- The piece tops a robot's upper arm and holds the elbow's motor and reducer. Datum: elbow axis (y) and tube axis (z).
- Tube at z = -115: flange 127 mm, spigot 96 x 4, twelve M6 on 113, 4 mm pin at x = 56.5.
- Reducer face at y = -23, output toward -y: flange 107, pilot 67, ten M5 on 96, under a clamp ring 120 mm across.
- Motor face at y = 7: 60 mm frame, pilot 50, four M5 on 70. Its set screw lies 15 mm in front of that face.
- Forearm dog: 20 mm wide, radius 92, pointing to -x with the forearm level. It meets M4-mounted buffers, 31 mm long on y = -71.5, 2° past 66° down and 231° up.
- Cable entry: face at x = 66, z = -76, 40 mm hole, M4 at 54 mm.
- 4 mm zero pin at x = 8, z = -78.
- Loads: 178 N m; 13 kN on a buffer; the whole 80 kg robot hung from the top.
- 300 needed yearly.

Motor and reducer share one axis, so their seats belong in one piece of metal. I choose an A356 sand casting with two cores, one for the barrel and one for the neck, and mill it in five set-ups. The M4 holes of the two buffers slant, each its own way, and take two more.

The barrel is 128 mm across, just enough round the 120 mm clamp ring, since weight here hangs at the end of the upper arm. Between the two seats stands a web 30 mm thick, which takes the reducer's threads from one side and the motor's from the other. Ten M5 at 9 kN hold 10 × 9,000 × 0.15 × 0.048 = 650 N m by friction, against 178.

The motor sinks into a pocket 86 mm wide, which clears the corners of its frame. A 6 mm side hole reaches the set screw.

The dog leaves only the bottom of its circle free, so one lug there carries both buffers, each on a seat milled parallel to the dog's flank at contact. The barrel flows into the round neck, and a boss on the neck's side gives the cable entry a flat face. On top is an M10 thread, 18 mm deep, for an eye bolt.

The model, in CadQuery:

```python
"""Elbow housing."""

import math
import cadquery as cq

LIMITS = ((-160, 160), (-140, 90), (-66, 231), (-50, 230), (-335, 335), (-360, 360))      # axis 4 turns 140 each way from 90
STOCK = 3        # machining allowance on castings
DRAFT = 1.1      # degrees, on castings
PRINT = 25       # length of core prints
LEAD = 0.5       # lead-in chamfer of seats and spigots, and the break of cut edges that a hand meets
DEBURR = 0.3     # the break of edges where a cut runs out through a curved skin
GRIP = 0.03      # interference of dowels and of the wire tube; keys take a fifth of it
PITCH = {3: 0.5, 4: 0.7, 5: 0.8, 6: 1, 8: 1.25, 10: 1.5, 22: 1, 32: 1.5}   # M22: ring nut; M32: gland
X, Y, Z = cq.Vector(1, 0, 0), cq.Vector(0, 1, 0), cq.Vector(0, 0, 1)


class Holes:
    """A pattern of equal holes in a face."""

    def __init__(self, face, points, kind, d, depth, through=False, sink=None):
        self.face, self.points, self.kind = face, points, kind
        self.d, self.depth, self.through, self.sink = d, depth, through, sink


class Seat:
    """A faced end and its stepped bores, each as (diameter, depth, whether it is a fit)."""

    def __init__(self, face, d, above, steps):
        self.face, self.d, self.above, self.steps = face, d, above, steps


def facing(normal, x=0, y=0, z=0):
    """A face that looks along normal, one of the main directions. Its own x is the piece's x, or y on faces that look along x."""
    return cq.Plane((x, y, z), Y if abs(normal.x) > 0.99 else X, normal)


def polar(r, angle):
    return r * math.cos(math.radians(angle)), r * math.sin(math.radians(angle))


def circle(d, count, start=0):
    return [polar(d / 2, start + 360 * k / count) for k in range(count)]


def pair(w):
    return [(-w / 2, 0), (w / 2, 0)]


ONE = [(0, 0)]
MOTOR_600_PILOT, MOTOR_600_BOLTS = 50, circle(70, 4, 45)
WAVE_25_FLANGE_D, WAVE_25_FLANGE, WAVE_25_PILOT_D, WAVE_25_BOLTS = 107, 10, 67, circle(96, 10, 18)
GRUB = 15                # set screws of the large hubs, from the motor's face
WAVE_25_MOTOR = 30
OVERRUN, PAD_D, PAD_THICK = 2, 15, 5                     # degrees from each limit to its stop
CRUSH_SHORT = 26
STOP_REACH, STOP_CUTTER = CRUSH_SHORT + PAD_THICK, 20    # from a short tube's seat to the face of its pad; the cutter that mills the seats
GAUGE_D = 4


def crush_holes(face, points=ONE):
    return Holes(face, points, "tap", 4, 7.2)


def stop_seat(centre, angle, side, clear, r):
    """The seat of the crush tubes for a lug that turns about y through centre, and ends at angle from +z toward +x. The seat's own x points outward."""
    out = cq.Vector(math.sin(math.radians(angle)), 0, math.cos(math.radians(angle)))
    ahead = Y.cross(out) * side
    return cq.Plane(cq.Vector(centre) + out * r + ahead * (clear + STOP_REACH), out, -ahead)


def seat_pass(seat, inward, floor):
    """The two ends of the cutter's way along such a seat, with its tip at y = floor."""
    return [cq.Vector(p.x, floor, p.z) for p in (seat.toWorldCoords((along, 0, STOP_CUTTER / 2)) for along in (32, -inward))]


ENTRY_HOLE = 40
ENTRY_FLANGE = (66, 46)
ENTRY_BOLTS = pair(54)
UPPER_TUBE_FLANGE_D, UPPER_TUBE_SPIGOT_D = 127, 96
UPPER_TUBE_BOLTS, UPPER_TUBE_DOWEL = circle(113, 12, 15), (56.5, 0)
SPIGOT = 4
DOWEL_D = 4
DOWEL_DEPTH = 7
NECK_R = UPPER_TUBE_FLANGE_D / 2
ELBOW_NECK = 115
NECK_STEPS = [(UPPER_TUBE_SPIGOT_D, SPIGOT + 1, True)]
NECK_CORE = UPPER_TUBE_SPIGOT_D / 2 - STOCK
ELBOW_R, ELBOW_OUT, ELBOW_BLEND, REDUCER_3_Y, MOTOR_POCKET = 64, 36, 66, -23, 86
MOTOR_3_Y, ELBOW_NECK_CORNER = REDUCER_3_Y + WAVE_25_MOTOR, NECK_R - 0.5
FLANGE_SUNK = WAVE_25_FLANGE - 0.5
ELBOW_SEATS = [
    Seat(facing(-Y, y=REDUCER_3_Y - FLANGE_SUNK), 2 * ELBOW_R + 2, 32, [(WAVE_25_FLANGE_D + 1, FLANGE_SUNK, False), (WAVE_25_PILOT_D, FLANGE_SUNK + 8, True)]),
    Seat(facing(Y, y=MOTOR_3_Y), MOTOR_POCKET, 50, [(MOTOR_600_PILOT, 23, True)]),
    Seat(facing(-Z, z=-ELBOW_NECK), 2 * NECK_R + 4, STOCK, NECK_STEPS)]
ELBOW_CASE = Holes(facing(-Y, y=REDUCER_3_Y), WAVE_25_BOLTS, "tap", 5, 9.5)
ELBOW_MOTOR = Holes(ELBOW_SEATS[1].face, MOTOR_600_BOLTS, "tap", 5, 12)
ELBOW_FLANGE = Holes(ELBOW_SEATS[2].face, UPPER_TUBE_BOLTS, "tap", 6, 14)
ELBOW_DOWEL = Holes(ELBOW_SEATS[2].face, [UPPER_TUBE_DOWEL], "ream", DOWEL_D - GRIP, DOWEL_DEPTH)
ELBOW_ENTRY = Seat(facing(X, ELBOW_R + 2, 0, -76), 0, 0, [(ENTRY_HOLE, 54, False)])
ELBOW_BOSS, ELBOW_BOSS_ROOT = (ENTRY_FLANGE[0] + 2, ENTRY_FLANGE[1] + 4, 23), 20                                   # the entry's boss at its root, and how far that lies behind its face
ELBOW_ENTRY_BOLTS = Holes(ELBOW_ENTRY.face, ENTRY_BOLTS, "tap", 4, 9.5)
ELBOW_EYE = Holes(facing(Z, 0, -2, ELBOW_R), ONE, "tap", 10, 20, False, (26, 2))        # the lifting point, for a DIN 580 M10 eye bolt
EYE_SEAT = Seat(facing(Z, 0, -2, ELBOW_R - ELBOW_EYE.sink[1]), *ELBOW_EYE.sink, [])
DOG_R = 92
DOG_WIDTH = 20
LUG_3_FACE = -79
LUG_3_FLOOR = -62
ZERO_3_AT = (8, -78)
LUG_3, LUG_3_NOSE = (-7, 30, (-112, -88)), (-1, 17, (-92, -70))          # left, right, and span in z
ELBOW_TUBES = [crush_holes(stop_seat((0, LUG_3_FACE + PAD_D / 2, 0), limit + side * OVERRUN - 90, side, DOG_WIDTH / 2, DOG_R)) for side, limit in zip((-1, 1), LIMITS[2])]
ELBOW_PASSES = [seat_pass(holes.face, 8, LUG_3_FLOOR) for holes in ELBOW_TUBES]
ELBOW_ZERO = Holes(facing(-Y, y=LUG_3_FACE), [ZERO_3_AT], "ream", GAUGE_D, 8)
ELBOW_ACCESS = Holes(facing(X, ELBOW_R, MOTOR_3_Y - GRUB, 0), ONE, "drill", 6, 40, True)
ELBOW_HOLES = [ELBOW_CASE, ELBOW_MOTOR, ELBOW_FLANGE, ELBOW_DOWEL, ELBOW_ENTRY_BOLTS, ELBOW_EYE, *ELBOW_TUBES, ELBOW_ZERO, ELBOW_ACCESS]


def outline(points, plane=facing(Z)):
    """A closed outline; a point's third number is the radius of its corner."""
    path = []
    for before, here, after in zip(points[-1:] + points[:-1], points, points[1:] + points[:1]):
        at = cq.Vector(*here[:2])
        if len(here) == 2:
            path.append([at])
            continue
        r = here[2]
        back, on = (cq.Vector(*before[:2]) - at).normalized(), (cq.Vector(*after[:2]) - at).normalized()
        half = back.getAngle(on) / 2
        leg = r / math.tan(half)
        path.append([at + back * leg, at + (back + on).normalized() * (r / math.sin(half) - r), at + on * leg])
    wire = cq.Workplane(plane).moveTo(path[-1][-1].x, path[-1][-1].y)
    for start, *arc in path:
        wire = wire.lineTo(start.x, start.y)
        if arc:
            wire = wire.threePointArc(*arc)
    return wire.close()


def drafted(w, h, r, plane, height):
    """Extrudes a rounded rectangle, narrowing by the draft."""
    section = cq.Sketch().rect(w, h).vertices().fillet(r)
    return cq.Workplane(plane).placeSketch(section).extrude(height, taper=DRAFT)


def spin(points, plane=facing(Z)):
    """Revolves (radius, height) about the plane's normal."""
    return outline(points, cq.Plane(plane.origin, plane.xDir, -plane.yDir)).revolve(360, (0, 0, 0), (0, 1, 0))


def drill_size(holes):
    """The drill's diameter, and the depth of its full diameter."""
    if holes.kind == "tap":
        return holes.d - PITCH[holes.d], holes.depth + 2 * PITCH[holes.d]
    return (round(holes.d - 0.2, 1), holes.depth + 0.6) if holes.kind == "ream" else (holes.d, holes.depth)


def drill(holes):
    """The cutters of a pattern of holes; blind ones end in the drill's point."""
    r, (core, deep) = holes.d / 2, drill_size(holes)
    wall = [(holes.sink[0] / 2, 0.5), (holes.sink[0] / 2, -holes.sink[1]), (r, -holes.sink[1])] if holes.sink else [(r, 0.5)]
    depth = holes.depth + 0.5 * holes.through
    end = [(0, -depth)] if holes.through else [(core / 2, -depth), (core / 2, -deep), (0, -deep - core / 2 * math.tan(math.radians(20)))]
    cutter = spin([(0, 0.5), *wall, (r, -depth), *end]).val()
    return cq.Workplane(holes.face).pushPoints(holes.points).eachpoint(lambda at: cutter.moved(at), True)


def bore(seat):
    """The cutter that faces an end and cuts its stepped bores; the fits get a lead-in."""
    points, level = [(0, seat.above + 1)], 0
    points += [(seat.d / 2, seat.above + 1), (seat.d / 2, 0)] if seat.d else [(seat.steps[0][0] / 2 + LEAD, seat.above + 1)]
    for d, depth, fit in seat.steps:
        points += [(d / 2 + LEAD, level), (d / 2, level - LEAD)] if fit else [(d / 2, level)]
        level = -depth
        points.append((d / 2, level))
    return spin([*points, (0, level)], seat.face)


def run_out(edge, seat):
    """Whether a seat's facing cut runs out through the skin above it at this edge."""
    at = seat.face.toLocalCoords(edge.positionAt(0.5))
    return edge.geomType() != "LINE" and abs(math.hypot(at.x, at.y) - seat.d / 2) < 0.01 and at.z > DEBURR


def break_mouth(d, face):
    """The cutter that chamfers the mouth of a bore that is no fit."""
    return spin([(0, LEAD), (d / 2 + 2 * LEAD, LEAD), (d / 2 - LEAD, -2 * LEAD), (0, -2 * LEAD)], face)


def mill_seat(a, b, way):
    """Cuts the seat of a crush tube; the cutter comes from way."""
    return cq.Workplane(cq.Plane((a + b) * 0.5, b - a, way)).slot2D((b - a).Length + STOP_CUTTER, STOP_CUTTER).extrude(STOP_CUTTER)


def stop_lug(left, right, span, face):
    y, z = face + 15, sum(span) / 2
    sides = [drafted(30, span[1] - span[0], 2, facing(way, 0, y, z), abs(end)) for way, end in ((-X, left), (X, right))]
    return sides[0].union(sides[1])


def elbow_outside():
    inner = ELBOW_SEATS[0].face.origin.y - STOCK

    def section(share):
        """From the barrel's section on the axis (0) to the round neck (1)."""
        ease = share * share * (3 - 2 * share)
        w, y0, y1, r0, r1 = (a + (b - a) * ease for a, b in ((ELBOW_R, NECK_R), (inner, -NECK_R), (ELBOW_OUT, NECK_R), (8, ELBOW_NECK_CORNER), (28, ELBOW_NECK_CORNER)))
        return outline([(w, y0, r0), (w, y1, r1), (-w, y1, r1), (-w, y0, r0)], facing(Z, z=-share * ELBOW_BLEND))

    body = outline([(0, inner), (ELBOW_R, inner, 8), (ELBOW_R, ELBOW_OUT, 28), (0, ELBOW_OUT)]).revolve(180, (0, 0, 0), (0, -1, 0))
    body = body.union(cq.Workplane(obj=cq.Solid.makeLoft([section(k / 8).val() for k in range(9)])))
    body = body.union(section(1).extrude(-(ELBOW_NECK + STOCK - ELBOW_BLEND)))
    for lug in (LUG_3, LUG_3_NOSE):
        body = body.union(stop_lug(*lug, LUG_3_FACE))
    root = facing(X, *(ELBOW_ENTRY.face.origin - X * ELBOW_BOSS_ROOT).toTuple())
    return body.union(drafted(*ELBOW_BOSS, root, ELBOW_BOSS_ROOT))


def elbow_cores():
    barrel = spin([(0, -NECK_R - STOCK), (50, -NECK_R - STOCK), (50, REDUCER_3_Y - STOCK, 3), (22, REDUCER_3_Y - STOCK), (22, MOTOR_3_Y + STOCK),
                   (MOTOR_POCKET / 2 - STOCK, MOTOR_3_Y + STOCK, 3), (MOTOR_POCKET / 2 - STOCK, NECK_R + STOCK), (0, NECK_R + STOCK)], facing(Y))
    neck = spin([(0, -ELBOW_NECK - 1.5 * PRINT), (NECK_CORE, -ELBOW_NECK - 1.5 * PRINT), (NECK_CORE, -95), (NECK_R - 7, -94, 5), (NECK_R - 7, -72, 5),
                 (26, -68, 8), (18, -55, 6), (0, -55)])
    return [barrel, neck]


part = elbow_outside()
for core in elbow_cores():
    part = part.cut(core)
for seat in (*ELBOW_SEATS, ELBOW_ENTRY):
    part = part.cut(bore(seat))

# the outer edges of the neck's end and of the entry's face
rims = [edge for side in ("<Z", ">X") for edge in part.faces(side).val().outerWire().Edges()]
part = part.newObject(rims).chamfer(LEAD)

for seat in (ELBOW_SEATS[0], ELBOW_ENTRY):
    part = part.cut(break_mouth(seat.steps[0][0], seat.face))
for a, b in ELBOW_PASSES:
    part = part.cut(mill_seat(a, b, -Y))
for holes in ELBOW_HOLES:
    part = part.cut(drill(holes))
part = part.cut(break_mouth(ELBOW_EYE.d, EYE_SEAT.face))

# the rim of the motor's pocket is broken as much, and is drawn sharp
part = part.edges().filter(lambda edge: run_out(edge, ELBOW_SEATS[0]) or run_out(edge, EYE_SEAT)).chamfer(DEBURR)

result = part
```
